A small motor sits on a swinging mount, and its toothed belt is tensioned by shifting that mount before it is clamped. This part does the shifting.

- It turns about an M4 screw that stands in a fixed plate and passes through a slot in the mount. The screw's head, 7 mm across, then clamps part and mount together.
- Around the slot the mount has a groove 13.2 mm wide and 1.5 mm deep, in which the part pushes sideways.
- Half a turn must move the mount by 4 mm at this screw.
- The belt pushes back with up to 100 N.
- The fitter works through an opening, with the screw's key and a simple pin.
- The setting is renewed at each belt change, so it mustn't rust.
- 1,200 a year.

A round disc with its hole off centre is enough. Half a turn shifts the mount by twice the offset, so 4 mm asks for 2 mm. The disc is 13 mm across and slides in the 13.2 mm groove; the hole is 4.3 mm.

At 2 mm thick it stands 0.5 mm out of the groove, so the screw's head bears on the disc and locks the setting as it clamps.

A second hole, 2.5 mm, takes the pin. It sits on the wide side, 5 mm from the screw, where there is room for it. Against 100 N the offset asks for at most 100 x 2 = 200 Nmm, and friction of 0.2 at the disc's rim and at the screw adds 100 x 0.2 x (6.5 + 2) = 170 Nmm. Together that is 370 Nmm, or 74 N at the pin.

Laser-cut 304 sheet gives the whole shape in one cut, and tumbling takes the burrs off the edge that slides.

The model, in FreeCAD:

```python
"""Eccentric M4. A washer with its hole off centre; a pin in the small hole turns it."""

import FreeCAD as App
import Part
from FreeCAD import Vector

CLAMP_WASHERS = {4: (4.3, 9, 0.8), 6: (6.4, 12, 1.6)}  # ISO 7089
CLAMP = 4
ECCENTRIC = (13, 2)
ECCENTRIC_T = 2

d, throw = ECCENTRIC
washer = Part.makeCylinder(d / 2, ECCENTRIC_T, Vector(throw, 0, 0))
bore = Part.makeCylinder(CLAMP_WASHERS[CLAMP][0] / 2, ECCENTRIC_T)
pin_hole = Part.makeCylinder(1.25, ECCENTRIC_T, Vector(throw + d / 2 - 3.5, 0, 0))

result = washer.cut([bore, pin_hole])
Part.show(result)
```
